Wires to the instruments on a relay-compartment door climb beside its hinges and must be held clear of the sheet as the door swings through 105°; the same support bonds the door to earth. Measured from the door's back face and from the lowest tie, the bundle runs upright 52.5 mm behind the sheet, with ties at 0, 45 and 100 mm, and the earth lead ends in an M5 ring at 165 mm. Between instruments and hinges a strip of door 52 mm wide is free; the door is painted mild steel 1.5 mm thick, and 840 supports are needed a year.

A bridge of flat steel is enough: two feet on the door and a straight bar between them. It is laser cut from 3 mm mild steel, 20 mm wide, and folded four times, so it fits the free strip with room for fingers and ties.

The bar's back stands 44.5 mm off the door. That leaves 8 mm to the middle of the bundle, which therefore lies against the steel.

At each tie a notch 2 mm deep and 6 mm high is cut in both edges. The tie can't slide when the door pulls on the wires, and needn't be passed through a hole.

The feet, about 20 mm long, are spot welded, which gives the earth path without a screw. The M5 thread is cut in the bar, and takes the ring of the earth lead. Bar and door are coated together, with the earth point masked to stay bare.

The part in build123d (millimetres):

```python
"""Loom bar."""

from functools import cache
from math import atan2, cos, degrees, dist, radians, sin
from build123d import *

def polar(radius, angle, centre=(0, 0)):
    return centre[0] + radius * cos(radians(angle)), centre[1] + radius * sin(radians(angle))


def heading(start, end):
    return degrees(atan2(end[1] - start[1], end[0] - start[0]))


SKIN = 1.5
STRIP = 3
LOOM_BAR_Y = 46
LOOM_BAR_Z = (1470, 1680)
LOOM_BAR_W = 20
DOOR_EARTH_Z = 1660
DOOR_TIES_Z = (1495, 1540, 1595)
WAYS = {"X": (1, 0, 0), "Y": (0, 1, 0), "Z": (0, 0, 1)}
CUT = Mode.SUBTRACT


def across(axis, at):
    """The sketch plane square to an axis. Its coordinates are y, z for X; x, z for Y; x, y for Z."""
    return {"X": Plane.YZ.offset(at), "Y": Plane.XZ.offset(-at), "Z": Plane.XY.offset(at)}[axis]


def outline(corners):
    """A sketch through corners (a, b) or (a, b, radius)."""
    with BuildSketch() as sketch:
        with BuildLine():
            Polyline(*[c[:2] for c in corners], close=True)
        make_face()
        for radius in sorted({c[2] for c in corners if len(c) > 2}):
            spots = [c[:2] for c in corners if c[2:] == (radius,)]
            fillet([v for v in sketch.vertices() if any(dist((v.X, v.Y), s) < 1e-4 for s in spots)], radius)
    return sketch.sketch


def circles(places, d):
    with BuildSketch() as sketch:
        with Locations(*places):
            Circle(d / 2)
    return sketch.sketch


def windows(places, width, height, radius=0):
    with BuildSketch() as sketch:
        with Locations(*places):
            RectangleRounded(width, height, radius) if radius else Rectangle(width, height)
    return sketch.sketch


def pull(sketch, axis, start, end, mode=Mode.ADD):
    """Extrudes a sketch along an axis."""
    extrude(across(axis, start) * sketch, amount=end - start, dir=WAYS[axis], mode=mode)


def drill(axis, d, start, end, places=((0, 0),)):
    pull(circles(places, d), axis, start, end, CUT)


def fold(axis, line, t, start, end, radius=None):
    """Sheet of thickness t, bent along its middle line about the axis; the inside radius is t if not given."""
    radius = radius or t
    ways = [heading(a, b) for a, b in zip(line, line[1:])]
    sides = {1: [], -1: []}
    for point, before, after in zip(line, ways[:1] + ways, ways + ways[-1:]):
        bend = (after - before + 180) % 360 - 180
        for side, corners in sides.items():
            corner = polar(side * t / 2 / cos(radians(bend / 2)), before + bend / 2 + 90, point)
            corners.append((*corner, radius if bend * side > 0 else radius + t) if bend else corner)
    pull(outline(sides[1] + sides[-1][::-1]), axis, start, end)


@cache
def make_loom_bar():
    """Stands off the door beside the hinges; the loom is tied to it, and the door's earth lead screwed to it.
    y = 0 is the door's front face, so its back face is at y = 1.5; z is up, with the lowest tie at z = 1495."""
    (low, high), foot, bar, half = LOOM_BAR_Z, SKIN + STRIP / 2, LOOM_BAR_Y - STRIP / 2, LOOM_BAR_W / 2
    with BuildPart() as part:
        fold("X", [(foot, low - LOOM_BAR_W), (foot, low), (bar, low), (bar, high), (foot, high), (foot, high + LOOM_BAR_W)], STRIP, -half, half)
        drill("Y", 5, LOOM_BAR_Y - STRIP, LOOM_BAR_Y, [(0, DOOR_EARTH_Z)])
        for z in DOOR_TIES_Z:
            pull(windows([(-half, z), (half, z)], 4, 6, 1), "Y", LOOM_BAR_Y - STRIP, LOOM_BAR_Y, CUT)
    return part.part


result = make_loom_bar()
```
